A quad's handlebar is a 22 mm steel tube that lies across a flat plate on top of the steering stem. Four identical pieces, two below the bar and two above, are to hold it.

- The bar's axis is 20 mm above the plate.
- For each pair the plate has two M8 threads, 36 mm apart, one ahead of the bar and one behind. The plate is 60 mm long in that direction.
- The pairs' middles are 80 mm apart. The plate ends 14 mm outside each.
- A 2 mm dash plate lies on the upper pieces, under the same M8 × 50 bolts. These must reach 8 mm into the thread.
- The bar must not turn when the rider pulls with 500 N on grips 134 mm from its axis.
- The bar's angle is set on assembly.
- Rain and mud; the clamps are in full view. 200 pieces a year.

Turning the bar takes 500 N × 134 mm = 67 N m, and friction has to hold it. So each piece is half a split clamp, and its 22 mm seat is cut a little less than half round: the block is 19.5 mm high and the seat's axis lies at 20 mm. Two halves leave a 1 mm gap, and the bolts pull on the bar instead of closing the joint. At about 15 kN a bolt and a friction of 0.15, the two clamps hold roughly 200 N m.

The block is 56 × 24 mm, inside the plate's edges. Its 9 mm holes, 36 mm apart, leave 2.5 mm to the seat. Above or below the bar there are 9 mm of metal.

Dash plate, two halves and gap add up to 42 mm, so the bolt reaches its 8 mm of thread.

I saw it from 6061-T6 bar, then mill and drill it, and have it anodised against weather. One shape serves above and below.

The model, in build123d:

```python
"""Bar clamp."""

from build123d import *

Y = Vector(0, 1, 0)
Z = Vector(0, 0, 1)
UP = (Align.CENTER, Align.CENTER, Align.MIN)
CLEAR = {5: 5.5, 6: 6.6, 8: 9, 10: 11, 12: 13}  # clearance holes, ISO 273 medium, but fine for M12
BAR_D = 22
SADDLE = (56, 24, 19.5)
SADDLE_PITCH = 36


def drill(d, spots, along=Z, depth=None, reach=120):
    """Holes through (reach long, about each spot), or blind from each spot."""
    with Locations(*[Plane(Vector(p), z_dir=along) for p in spots]):
        Cylinder(d / 2, depth or reach, align=UP if depth else Align.CENTER, mode=Mode.SUBTRACT)


size = SADDLE
seat_d = BAR_D
seat_z = SADDLE[2] + 0.5
pitch = SADDLE_PITCH
hole = CLEAR[8]

with BuildPart() as p:
    Box(*size, align=UP)
    drill(seat_d, [(0, 0, seat_z)], Y)
    drill(hole, [(s * pitch / 2, 0) for s in (1, -1)])

result = p.part
```
